A bent rod of 42CrMo4 steel, 12 mm thick, holds a robot's tool hoses clear of the moving wrist. It needs a base that joins it to the forearm.

The forearm has a raised pad, 62 long in the forearm's direction and 44 wide, solid enough for M6 threads. The rod is to lie flat over the middle of the pad, turned 18° anticlockwise from the forearm's direction as seen from above, and be welded to your part. It then reaches out about half a metre.

Allow for 50 N at its tip when a hose snags. We need 1,000 a year. The hall has oil mist, and the assembly is plated after welding. The guide is unbolted whenever a user runs other hoses, so a key must reach the screws with the rod in place.

A flat plate is enough: 58 × 44 × 6 mm, laser-cut from S355, which welds readily. It covers the pad's width and stays 2 mm inside it at each end.

The rod crosses the plate at 18° and rests on about 59 mm of it, which gives a long weld on both sides. The rod's 42CrMo4 hardens and can crack beside a weld that is made cold, so rod and plate are preheated to about 300 °C, and stress-relieved at about 550 °C before plating. The two M6 screws sit on the diagonal that leans away from the rod, at 18 and 13 mm from the centre. There they are 17.9 mm from the rod's axis, and a 10 mm screw head clears the rod by about 7 mm. On the other diagonal the distance would be only 6.8 mm and the heads would lie under the rod.

A snag of 50 N at half a metre makes 25 N m. Prying over the plate's edge, 47 mm from the far screw, pulls that screw with about 530 N, little for an M6.

The model, in CadQuery:

```python
"""Guide foot."""

import cadquery as cq

CLEARANCE = {3: 3.4, 4: 4.5, 5: 5.5, 6: 6.6, 8: 9, 10: 11, 12: 13.5, 16: 17.5, 20: 22}
BRACKET_THICK = 6

foot = (
    cq.Workplane("XY")
    .rect(58, 44)
    .extrude(BRACKET_THICK)
    .edges("|Z")
    .fillet(5)
    .faces(">Z")
    .workplane(origin=(0, 0, BRACKET_THICK))
    .pushPoints([(-18, 13), (18, -13)])
    .hole(CLEARANCE[6])
)

result = foot
```
